Two upright channels form a forklift's fixed mast. They need tying together from behind at two heights, 600 ties a year, without blocking the moving mast between them.

The channels' outer faces are 700 apart; take their rear faces as x = 0, forward positive. The moving mast's own cross tie travels past both heights, up to 12 behind them; lift chains and hoses run from 26 to 44 behind. A hose clamp must seat 63 behind, held by two M6 screws 28 either side of centre and 22 above the tie's lower edge. A small cable cleat hangs on the back, on one M4 49 right of centre and 65 above the tie's lower edge. A 60 mm cylinder stands beside each channel, centred at x = 60 and 35 outside the channel's outer face.

The upper tie also takes the chains, through a 25 mm anchor plate welded inside it, 50 above its lower edge: 8.3 kN upward at 130 each side of centre. Both ties are to be the same.

A straight bar across the rear faces would block the moving mast's cross tie, so the tie is a U that passes behind that and the chains, and grips the channels from outside. It is laser-cut from 12 mm S355 and folded twice, with a 20 mm inside radius. Its inner back face lies 63 behind the channels, where the hose clamp seats.

The arms lap the channels' outer faces by 25 mm. That gives a weld on each, and still leaves about 12 mm to the cylinder.

The chains set the height of 88 mm, with no help counted from the anchor plate. With 8.3 kN acting 220 mm in from each channel, bending is 1.83 kN m, and 12 x 88 gives 15,500 mm³, so 118 MPa. The clamp and cleat holes are tapped straight through the back.

CAD program (build123d, mm):

```python
"""Mast tie. x = 0 lies 120 ahead of the channels' rear faces, z = 0 on the tie's lower edge."""

import math
from build123d import *

UP = (0, 0, 1)
FORE = (1, 0, 0)
AFT = (-1, 0, 0)
SIDES = (-1, 1)  # right, left
HANGING = (Align.CENTER, Align.CENTER, Align.MAX)
WALL = 12
RAIL_Y = 350
TIE_BACK = -195
TIE_END = -95
TIE_H = 88
TIE = [(TIE_END, RAIL_Y + WALL), (TIE_BACK, RAIL_Y + WALL, 32), (TIE_BACK, -RAIL_Y - WALL, 32), (TIE_END, -RAIL_Y - WALL)]
CLAMP_SCREW_Y = 28
TIE_CLAMP_Z = 22
TIE_CLAMP_SCREWS = [(TIE_BACK + WALL, s * CLAMP_SCREW_Y, TIE_CLAMP_Z) for s in SIDES]
CLEAT_SCREW = (TIE_BACK, -49, 65)


def trace(corners, closed=True):
    """Lines and tangent arcs through the corners."""
    points, stops = [Vector(*c[:2]) for c in corners], []
    for k, (c, p) in enumerate(zip(corners, points)):
        if len(c) < 3 or not c[2]:
            stops.append((p,))
            continue
        a, b = (points[k - 1] - p).normalized(), (points[(k + 1) % len(points)] - p).normalized()
        half = math.acos(a.dot(b)) / 2
        leg = c[2] / math.tan(half)
        stops.append((p + a * leg, p + (a + b).normalized() * (c[2] / math.sin(half) - c[2]), p + b * leg))
    edges = []
    for here, there in zip(stops, stops[1:] + stops[:closed]):
        if len(here) == 3:
            edges.append(Edge.make_three_point_arc(*here))
        if (there[0] - here[-1]).length > 1e-6:
            edges.append(Edge.make_line(here[-1], there[0]))
    return Wire(edges)


def outline(corners, plane=Plane.XY, less=()):
    """Sketch of an outline, less other outlines."""
    with BuildSketch(plane) as sketch:
        add(Face(trace(corners)))
        for opening in less:
            add(Face(trace(opening)), mode=Mode.SUBTRACT)
    return sketch.sketch


def beside(corners, t):
    """The open line that runs t to the left of the given one."""
    points, out = [Vector(*c[:2]) for c in corners], []
    ways = [(b - a).normalized() for a, b in zip(points, points[1:])]
    for c, p, a, b in zip(corners, points, ways[:1] + ways, ways + ways[-1:]):
        q = p + Vector(-a.Y - b.Y, a.X + b.X) * (t / (1 + a.dot(b)))
        out.append((q.X, q.Y, c[2] - t * math.copysign(1, a.cross(b).Z)) if len(c) > 2 else (q.X, q.Y))
    return out


def folded(corners, t):
    """Section of a folded sheet: one face runs through the corners, the metal lies to its left."""
    return corners + beside(corners, t)[::-1]


def seat(point, way, lift=0):
    return Plane(Vector(point) + Vector(way) * lift, x_dir=UP if way[0] else FORE, z_dir=way).location


def seats(points, way, lift=0, on=Location()):
    return [on * seat(p, way, lift) for p in points]


def drill(places, d, depth):
    with Locations(*places):
        Cylinder(d / 2, depth, align=HANGING, mode=Mode.SUBTRACT)


with BuildPart() as tie:
    extrude(outline(folded(TIE, WALL)), TIE_H)
    drill(seats(TIE_CLAMP_SCREWS, FORE), 6, WALL)
    drill([seat(CLEAT_SCREW, AFT)], 4, WALL)

result = tie.part
```
